A platter with nine plate racks turns on this fixed upright axle, which stands on the deck of a bench-top store.

Heights are from the deck's top face.
- Deck: 12 mm aluminium plate with a 20 mm hole, reachable from both sides; 40 mm free beneath
- Two 6004 bearings (20 x 42 x 12 mm, inner rings 27 mm outside) at heights 10 to 22 and 86 to 98 mm, with a loose spacer between their inner rings; the rings must be clamped as one stack
- The platter's underside turns at 8 mm; a dust cap closes the space above 120 mm
- Load: about 380 N downward, and a tipping moment of 19.6 N m when five neighbouring racks are full and the other four are taken off
- It must be possible to hold the axle still while it is tightened
- Wiped with ethanol, no paint on the bearing seats
- 100 a year

Tipping decides the section: 19.6 N m on a 20 mm shaft gives 19,600 / 785 = 25 MPa, far below the yield of stainless 303. That steel turns well and needs no coating on its seats.

A 44 mm flange sits on the deck and takes the moment. Tipping about its edge pulls on the stem below with 19,600 / 22 = 890 N, which a 16 mm threaded end carries easily. The flange is 6 mm high and so clears the platter by 2 mm.

Above it a 25 mm shoulder carries the lower bearing. It stays inside the 27 mm inner ring and cannot rub on the outer one. The 19.99 mm seat ends at 97 mm, 1 mm short of the upper bearing's top, so that the nut on the 12 mm end clamps the rings and not the shaft's own step. The spigot in the deck is 11 mm long for the same reason.

Two 4 mm holes in the flange take a pin spanner.

CAD program (CadQuery, mm):

```python
"""Spindle."""

import cadquery as cq

CHASSIS_T = 12
SPINDLE = [(16, 23), (19.97, CHASSIS_T - 1), (44, 6), (25, 4), (19.99, 87), (12, 21)]
SPANNER_HOLES = [(0, -17.5), (0, 17.5)]
SPANNER_D = 4


def turned(steps, z=0):
    body = cq.Workplane("XY")
    for d, length in steps:
        body = body.union(cq.Workplane("XY", origin=(0, 0, z)).circle(d / 2).extrude(length))
        z += length
    return body


spindle = (
    turned(SPINDLE[:-1], -SPINDLE[0][1] - SPINDLE[1][1])
    .faces("<Z or >Z")
    .edges()
    .chamfer(1.3)
)

nose_d, nose_length = SPINDLE[-1]
spindle = (
    spindle.faces(">Z")
    .workplane()
    .circle(nose_d / 2)
    .extrude(nose_length)
    .faces(">Z")
    .edges()
    .chamfer(1.3)
)

spanner_holes = (
    cq.Workplane("XY")
    .pushPoints(SPANNER_HOLES)
    .circle(SPANNER_D / 2)
    .extrude(SPINDLE[2][1])
)

result = spindle.cut(spanner_holes)
```
